Between shoulder and elbow, a toy robot's right arm needs the front half of its upper arm. Take the shoulder's centre as datum. The shoulder grips a round 31.3 mm bore whose axis slants 20° outward from plumb, and sends a 5.5 mm post through it 9 mm along. The elbow's centre lies 12.8 mm outward and 44.4 mm down; there the forearm's axis is 4° from plumb. The forearm has a 21.5 mm hole, and 6.5 mm inside it a wall of the same bore for an O-ring, 19 x 1.5 mm. The forearm turns 45° each way, stays where it is put, and has stop ribs at about 14 mm radius. The rear half has, 28 mm along the slant, a 2.9 mm hole for a 2.6 x 8 mm thread-forming screw, with a seat 4.36 mm across and 1.2 mm deep in its mouth. A child may put 0.24 N m on the arm; 100,000 a year.

The two axes differ by 16°, so the arm is a round tube with a bend of 50 mm radius between two straights. At 31.4 mm across, it is pinched 0.1 mm by the shoulder's bore and can't rattle. I split it lengthwise and mould this half in ABS with a 1.8 mm wall.

A 5.65 mm hole passes the shoulder's post, which pins the arm against turning. Further down, a 5.5 mm post takes the screw from the rear half, and a short pilot on it lines the halves up.

The elbow end is half of a hollow spigot. Its 21.3 mm journal runs in the forearm's hole, and a 25.9 mm flange inside keeps the forearm on. The O-ring's groove is 19 mm across, which leaves 1.25 mm for a 1.5 mm cord; that squeeze holds the pose. Half a lug at 14 mm radius meets the stop ribs.

The model, in build123d:

```python
"""Right upper arm front."""

import math
from functools import cache
from build123d import *

UPPER_SLANT, UPPER_LONG, ELBOW_TILT, ELBOW_LONG = 20, 35, 4, 11.5  # the upper arm's two straights, from the plumb line
DRAFT = 0.7
PLAY = 0.2  # between mouldings that run on each other
PILOT_D, PILOT_DEEP, CLEAR_D, POST_D, WELL_D, WELL_BORE, WELL_FLOOR = 2.05, 18, 2.9, 5.5, 8.2, 5.6, 2.8
STUB_D, STUB_H = 4.2, 1.2  # each post pilots in its well
DEEP = 50  # reaches through any half shell
FRONT = Plane.XZ
LARGE_RING = 19
RING_CORD = 1.5
RING_GLAND = 1.25
FLANGE_FROM, FLANGE_TO, RING_AT, SPIGOT_LONG, LUG_R = 2.5, 4.5, 6.5, 9, 2
UPPER_PIN = 9
UPPER_SCREW = 28
UPPER_D, UPPER_BEND, UPPER_WALL = 31.4, 50, 1.8


def tan(angle):
    return math.tan(math.radians(angle))


def polar(radius, angle, start=(0, 0)):
    return start[0] + radius * math.cos(math.radians(angle)), start[1] + radius * math.sin(math.radians(angle))


def flipped(corners):
    return tuple((-c[0], *c[1:]) for c in reversed(corners))


def both(corners):
    """A whole outline from its right half."""
    return (*corners, *(c for c in flipped(corners) if c[0]))


def outline(corners, grow=0):
    """A closed outline through corners (u, v, radius), grown outward."""
    spots = [Vector(*c[:2]) for c in corners]
    way = math.copysign(1, sum(a.cross(b).Z for a, b in zip(spots, spots[1:] + spots[:1])))
    ends = []
    for k, corner in enumerate(corners):
        a, b = (spots[k] - spots[k - 1]).normalized(), (spots[(k + 1) % len(spots)] - spots[k]).normalized()
        turn = math.atan2(a.cross(b).Z, a.dot(b))
        tip = spots[k] + Vector(a.Y + b.Y, -a.X - b.X) * (way * grow / (1 + a.dot(b)))
        if len(corner) > 2 and corner[2]:
            radius = max(corner[2] + math.copysign(1, turn * way) * grow, 0.1)
            leg = radius * math.tan(abs(turn) / 2)
            ends.append((tip - a * leg, tip + (b - a).normalized() * radius * (1 / math.cos(turn / 2) - 1), tip + b * leg))
        else:
            ends.append((tip,))
    edges = []
    for here, there in zip(ends, ends[1:] + ends[:1]):
        if len(here) > 1:
            edges.append(Edge.make_three_point_arc(*here))
        edges.append(Edge.make_line(here[-1], there[0]))
    return Wire(edges)


def hull(circles, grow=0):
    """The belt line round circles (u, v, radius)."""
    outmost = [max(circles, key=lambda c: c[0] * math.cos(t) + c[1] * math.sin(t) + c[2]) for t in (math.radians(k + 0.5) for k in range(360))]
    ring = [c for c, before in zip(outmost, outmost[-1:] + outmost) if c != before]
    leaves = [math.degrees(math.atan2(b[1] - a[1], b[0] - a[0]) - math.acos((a[2] - b[2]) / math.dist(a[:2], b[:2]))) for a, b in zip(ring, ring[1:] + ring[:1])]
    edges = []
    for k, (here, there) in enumerate(zip(ring, ring[1:] + ring[:1])):
        span = (leaves[k] - leaves[k - 1]) % 360
        edges.append(Edge.make_three_point_arc(*(polar(here[2] + grow, leaves[k - 1] + span * f, here) for f in (0, 0.5, 1))))
        edges.append(Edge.make_line(polar(here[2] + grow, leaves[k], here), polar(there[2] + grow, leaves[k], there)))
    return Wire(edges)


def slab(corners, h0, h1, at=FRONT, draft=DRAFT, grow=0, line=outline):
    """A drafted extrusion: the outline at h0, growing by the draft on its way to h1."""
    return Solid.make_loft([line(corners, grow + more).moved(at.location * Pos(0, 0, h)) for h, more in ((h0, 0), (h1, abs(h1 - h0) * tan(draft)))], ruled=True)


def peg(spot, d, h0, h1, at=FRONT, draft=DRAFT):
    """A drafted cylinder: d across at h0, growing by the draft on its way to h1."""
    foot, long = Plane(at.from_local_coords((*spot, h0)), at.x_dir + at.y_dir * 0.7, at.z_dir * (h1 - h0)), abs(h1 - h0)
    return Solid.make_cone(d / 2, d / 2 + long * tan(draft), long, foot) if draft else Solid.make_cylinder(d / 2, long, foot)


def spun(corners, at=Plane.XY, grow=0, turn=0, angle=360):
    """Corners (radius, height) revolved about the plane's normal."""
    face = Face(outline(corners, grow))
    if grow:
        face = Face(outline(both(corners), grow)).split(Plane.YZ)
    return Solid.revolve(face.moved(Rot(0, 0, turn) * Rot(90, 0, 0)), angle, Axis.Z).moved(at.location)


def along(spot, angle, at=FRONT):
    """A plane whose normal lies in the parting plane, at an angle from its u; its own y points out of the parting plane."""
    normal = at.x_dir * math.cos(math.radians(angle)) + at.y_dir * math.sin(math.radians(angle))
    return Plane(at.from_local_coords(spot), at.z_dir.cross(normal), normal)


def post(spot, top=0, side=1, at=FRONT, root=DEEP):
    """A screw post with its pilot hole, from its top to the wall."""
    return peg(spot, POST_D, side * top, side * root, at) - peg(spot, PILOT_D, side * top, side * min(top + PILOT_DEEP, root), at, -0.6)


def stub(spot, top=0, high=STUB_H, at=FRONT, side=1):
    """The post's pilot, with a lead-in outside."""
    r, hole = STUB_D / 2, PILOT_D / 2
    return spun(((hole, 0), (r, 0), (r, high - 0.3), (r - 0.2, high), (hole, high)), Plane(at.from_local_coords((*spot, side * top)), z_dir=at.z_dir * -side))


def bosses(spots, side, at=FRONT):
    """Posts in the front half, wells in the back."""
    return [post(s, at=at) if side > 0 else peg(s, WELL_D, 0, -DEEP, at) for s in spots]


def well_hole(spot, at=FRONT):
    seat, hole, bore = STUB_D / 2 + 0.08, CLEAR_D / 2, WELL_BORE / 2
    corners = (0, -1), (seat, -1), (seat, STUB_H), (hole, STUB_H), (hole, WELL_FLOOR), (bore, WELL_FLOOR), (bore + DEEP * tan(DRAFT), DEEP), (0, DEEP)
    return spun(corners, Plane(at.from_local_coords(spot), z_dir=-at.z_dir), turn=35)


def kept(side):
    return Keep.TOP if side > 0 else Keep.BOTTOM


def fastened(spots, side, at=FRONT):
    """Finishes a half shell: trims it at the parting plane, and gives it the posts' pilots or the wells' holes."""
    split(bisect_by=at, keep=kept(side))
    if side > 0:
        add([stub(s, at=at) for s in spots])
    else:
        add([well_hole(s, at) for s in spots], mode=Mode.SUBTRACT)


def seat_r(ring):
    return ring / 2 + RING_GLAND


def lug_r(ring):
    return seat_r(ring) + 3.4


def spigot_bore(ring):
    return ring - 3.2


def stop_lug(ring, at, angle, root=LUG_R + 0.1):
    return slab(((*polar(lug_r(ring), angle), LUG_R), (*polar(seat_r(ring) + 0.4, angle), root)), FLANGE_FROM + 0.25, FLANGE_TO - 0.25, at, 0, line=hull)


def spigot(ring, at, side):
    """Journal, flange and O-ring groove; the plane lies in the housing's outer face and looks into it."""
    journal, flange, groove, lip = seat_r(ring) - PLAY / 2, seat_r(ring) + 2.2, ring / 2, RING_CORD * 2 / 3
    return spun(((0, -1.5), (journal, -1.5), (journal, FLANGE_FROM - 0.1), (flange, FLANGE_FROM + 0.1), (flange, FLANGE_TO - 0.1), (journal, FLANGE_TO + 0.1), (journal, RING_AT - lip - 0.1),
                 (groove, RING_AT - lip), (groove, RING_AT + lip), (journal, RING_AT + lip + 0.1), (journal, SPIGOT_LONG - 0.5), (journal - 0.5, SPIGOT_LONG - 0.1), (0, SPIGOT_LONG + 0.3)), at, turn=-70 * side)


def down_arm(distance):
    return polar(distance, UPPER_SLANT - 90)


ELBOW = polar(ELBOW_LONG, ELBOW_TILT - 90, down_arm(UPPER_LONG))
UPPER_AXIS = along((0, 0), UPPER_SLANT - 90)
ELBOW_AXIS = along(ELBOW, ELBOW_TILT - 90)


def bent_tube(d, start, stop):
    """The upper arm's round section, from a distance along its first straight to one before the elbow."""
    bend, leg = UPPER_SLANT - ELBOW_TILT, UPPER_BEND * tan((UPPER_SLANT - ELBOW_TILT) / 2)
    rim = Face(Wire.make_circle(d / 2, UPPER_AXIS.offset(UPPER_LONG - leg)))
    middle = polar(UPPER_BEND, UPPER_SLANT + 180, down_arm(UPPER_LONG - leg))
    curve = Solid.revolve(rim, bend, Axis(FRONT.from_local_coords(middle), (0, 1, 0)))
    end = spun(((0, leg - ELBOW_LONG), (d / 2, leg - ELBOW_LONG), (d / 2, -stop - 0.6), (0, -stop)), ELBOW_AXIS)
    return Solid.extrude(rim, UPPER_AXIS.z_dir * (start + leg - UPPER_LONG)) + [curve, end]


def upper_arm_room(wall=UPPER_WALL):
    return bent_tube(UPPER_D - 2 * wall, 1, wall) + peg((0, 0), spigot_bore(LARGE_RING) + UPPER_WALL - wall, -4, SPIGOT_LONG + 1, ELBOW_AXIS, 0)


@cache
def upper_arm(side):
    screws = [down_arm(UPPER_SCREW)]
    with BuildPart() as half:
        add(bent_tube(UPPER_D, 2, -0.15))
        add([spigot(LARGE_RING, ELBOW_AXIS, side), stop_lug(LARGE_RING, ELBOW_AXIS, 0, 1.4 * LUG_R)])
        add(upper_arm_room() - bosses(screws, side), mode=Mode.SUBTRACT)
        add(peg(down_arm(UPPER_PIN), (POST_D if side > 0 else WELL_D) + 0.15, 0, side * DEEP), mode=Mode.SUBTRACT)  # the shoulder's post pins the arm
        fastened(screws, side)
    return half.part


left = upper_arm(1)

with BuildPart() as right:
    add(left)
    mirror(about=Plane.YZ, mode=Mode.REPLACE)

result = right.part
```
